A caster wheel runs on a sealed double-row ball bearing, 40 × 80 × 30, set flush in the hub's outer face. This part keeps the bearing in the hub.

Datum: that face, on the wheel axis. The face is 140 across, with four M8 threads on a 110 circle at 45°, 16 deep. The bearing's outer ring and seal together span 53 to 80 across, and the seal must stay free. A washer 50 across, which doesn't turn, sits on the axle's end in the middle. The wheel's own end lies 20 further out, and nothing may pass it.

The wheel carries 13 kN and may be pushed sideways with 2.6 kN. It runs on hall floors with dust and wet cleaning. We use 80 a year.

A flat ring does the job, laser-cut from 6 mm S235, tumbled to take off the edge and blackened.

The outside is 134 mm, just within the hub's face. The 70 mm bore overlaps the 80 mm outer ring by 5 mm all round, and leaves 10 mm to the fixed washer inside it. Four 9 mm holes suit the hub's threads.

The side force presses on the lip about 17 mm inside the screw circle. If the screws alone held the ring, its bending would be 2600 × 17.5/(2π × 40) = 181 N·mm per mm, or 30 N/mm² in 6 mm of steel. The ring and 8 mm screw heads stand 14 mm out of the hub, so they stay inside the wheel.

The model, in CadQuery:

```python
"""Bearing retainer."""

import cadquery as cq

CLEAR = {3: 3.4, 4: 4.5, 5: 5.5, 6: 6.6, 8: 9, 10: 11, 12: 13.5, 16: 17.5, 20: 22}  # ISO 273, medium
RETAINER_T = 6

result = (
    cq.Workplane("XY")
    .circle(134 / 2)
    .circle(70 / 2)
    .extrude(RETAINER_T)
    .cut(
        cq.Workplane("XY")
        .polarArray(110 / 2, 45, 360, 4)
        .circle(CLEAR[8] / 2)
        .extrude(RETAINER_T)
    )
)
```
